- Holds the mains cord inside a hand-held tool, so that pulls and twists from outside never reach the switch terminals. The anchorage is tested to EN 62841-1.
- Cord: rubber jacket, 6.7 mm across, two cores.
- Datum: the housing wall on which the cord lies, and the cord's centre line.
- A ridge on that wall, 2.7 mm wide and 0.8 mm high, crosses under the cord.
- Two bosses stand beside the cord, 6.7 mm either side of the centre line. Their faces are 5 mm above the wall, and each has a pilot hole for a 2.9 mm tapping screw with a 5.5 mm head.
- Live parts are near, and the cooling air brings some metal dust.
- One per tool, 4,000 tools a year.

The clamp must squeeze the jacket firmly without crushing the cores. It is a bar 20.4 mm long, 7 mm wide and 3.5 mm thick, screwed down onto both bosses. The bosses set the squeeze, so it doesn't depend on how hard the screws are driven.

A flat bar would leave 5 - 0.8 = 4.2 mm over the ridge for a 6.7 mm cord. A round groove, 1.1 mm deep, raises that to 5.3 mm. The cord is then pressed by 1.4 mm at the ridge and by 0.6 mm beside it, and the ridge bites. The groove's 3.1 mm radius is close to the cord's own, which spreads the pressure.

Glass-filled nylon insulates, and its stiffness keeps the bar from bowing where the groove leaves 2.4 mm. The mould parts at the face that meets the bosses. The sides and the 3.4 mm screw holes taper from there, so the bar needs no slides.

The model, in FreeCAD:

```python
"""Cord clamp.

The cord runs along x, over y = 0. z = 0 is the face that meets the bosses,
5 mm above the housing wall, and z points away from the wall.
"""

import math
import FreeCAD as App
import Part
from FreeCAD import Vector

CORD_D = 6.7
CLAMP_T = 3.5
CLAMP_PITCH = 13.4
X = Vector(1, 0, 0)
Z = Vector(0, 0, 1)
SIDES = (-1, 1)


def peg(at, way, d, length, draft=0):
    """A round boss or pin of diameter d at its root."""
    if draft:
        return Part.makeCone(d / 2, d / 2 - length * math.tan(math.radians(draft)), length, at, way)
    return Part.makeCylinder(d / 2, length, at, way)


root_r = 3.5
top_r = root_r - CLAMP_T * math.tan(math.radians(1.5))
y = CLAMP_PITCH / 2

# Straight middle with a half cone at each end
profile = Part.makePolygon([
    Vector(-root_r, -y, 0),
    Vector(root_r, -y, 0),
    Vector(top_r, -y, CLAMP_T),
    Vector(-top_r, -y, CLAMP_T),
    Vector(-root_r, -y, 0),
])
middle = Part.Face(profile).extrude(Vector(0, CLAMP_PITCH, 0))
end = Part.makeCone(root_r, top_r, CLAMP_T, Vector(0, y, 0), Z, 180)
clamp = middle.multiFuse([end, end.rotated(Vector(0, 0, 0), Z, 180)]).removeSplitter()

# Screw holes and cord groove
for s in SIDES:
    clamp = clamp.cut(peg(Vector(0, s * CLAMP_PITCH / 2, 0), Z, 3.4, CLAMP_T, 1))
clamp = clamp.cut(peg(Vector(-5, 0, -2), X, CORD_D - 0.5, 10))

result = clamp.removeSplitter()
Part.show(result)
```
